Two rails, 40 mm high with their facing sides 224 mm apart, form the backbone of a small catamaran. The part ties them together at two stations.

What it meets, measured from its own middle:
- the rails' flat sides at ±112 mm, closed by welding all round; top and bottom must be flush with the rails
- outrigger beams in line with it on the rails' far sides, which can pass 107 N m of bending into it
- at the rear station, a boom 30 mm square, welded to the middle of its aft face. A snatch of 160 N acts downward 348 mm behind that face
- leg brackets welded under both ends

It gets wet with harbour water. Forty a year.

The boom makes this a torsion part. Measured to the member's own axis, 20 mm further in, the snatch gives 160 N × 368 mm = 59 N m, and each half carries 29 N m to its rail. In a closed 40 × 40 × 2 mm tube that is 29,400 / (2 × 38² × 2) = 5 MPa of shear. An open channel of the same sheet would see about 190 MPa, more than 6063-T6 can bear, so the section must be closed.

Bending from the outriggers is 107 N m / 3,670 mm³ = 29 MPa, which leaves room for the softening beside the welds.

The piece is sawn square from tube, 224 mm long. Once welded, both its ends are shut by the rails. A 4 mm hole in the middle of the floor lets the hot air out during welding, and water afterwards.

The model, in FreeCAD:

```python
"""Cross member."""

import FreeCAD as App
import Part
from FreeCAD import Vector

TUBE, TUBE_WALL = 40, 2
RAIL_X = 132
CROSS_L = 2 * RAIL_X - TUBE
VENT_D = 4  # weld vent and drain


def square_tube(size, wall, length):
    inner = size - 2 * wall
    outside = Part.makeBox(length, size, size, Vector(-length / 2, -size / 2, -size / 2))
    inside = Part.makeBox(length, inner, inner, Vector(-length / 2, -inner / 2, -inner / 2))
    return outside.cut(inside)


member = square_tube(TUBE, TUBE_WALL, CROSS_L)
vent = Part.makeCylinder(VENT_D / 2, TUBE / 2, Vector(0, 0, -TUBE * 3 / 4))
member = member.cut(vent)

result = member
Part.show(result)
```
